A joystick's return spring pushes up against this part, which passes the force to the lever's shaft through a snap ring.

- Datum: the spring's upper end, z up along the shaft.
- Shaft: 11.97 mm, ground.
- Spring: 19.8 mm outside, 16.8 inside; 25 N at rest, up to about 39 N on a full diagonal. It must stay centred.
- Snap ring: round 1 mm wire to DIN 7993, in a round groove 11 mm across at its bottom, centred at z = 2.1. It must not be able to spring open.
- Below, a sliding sleeve 16.4 mm across comes up to z = -2.9 on a full diagonal.
- Around it, a rubber gaiter leaves 15 mm of radius free.
- Fitted by hand from above, with the spring compressed. 4,000 a year.

The load is small; what matters is that the ring can't escape. The top of the bore therefore has a 90° countersink, 14.2 mm across. The spring lifts it against the ring, and the slope presses the wire inward into its groove. The harder the spring pushes, the tighter the ring sits.

A 21 mm disc, 2.5 mm thick, covers the whole end of the spring. Under it a 16.4 mm spigot centres the coil from inside. It is 2 mm long, so the sleeve that rises on a diagonal still has 0.9 mm to spare, and its edge is chamfered to find its way into the coil. The bore is 12.1 mm, an easy slide over the shaft.

All of this is round, so the part is turned from 303 stainless bar in one chucking with the spigot outward. The countersink follows from the other side in a jig.

The model, in FreeCAD:

```python
"""Spring stop."""

import FreeCAD as App
import Part
from FreeCAD import Vector

SLEEVE_D = 16.4
STOP_D, STOP_T, STOP_SPIGOT, STOP_BORE, STOP_SINK = 21, 2.5, 2, 12.1, 14.2

flange = Part.makeCylinder(STOP_D / 2, STOP_T)
spigot = Part.makeCylinder(SLEEVE_D / 2, STOP_SPIGOT, Vector(0, 0, -STOP_SPIGOT))
bottom_edges = [e for e in spigot.Edges if e.BoundBox.ZMax < -STOP_SPIGOT / 2]
spigot = spigot.makeChamfer(0.5, bottom_edges)

bore = Part.makeCylinder(
    STOP_BORE / 2, STOP_SPIGOT + STOP_T + 2, Vector(0, 0, -STOP_SPIGOT - 1)
)
# the countersink holds the clip shut
sink_depth = (STOP_SINK - STOP_BORE) / 2  # 90 degrees
sink = Part.makeCone(
    STOP_BORE / 2, STOP_SINK / 2, sink_depth, Vector(0, 0, STOP_T - sink_depth)
)

result = flange.fuse(spigot).cut(bore).cut(sink).removeSplitter()
Part.show(result)
```
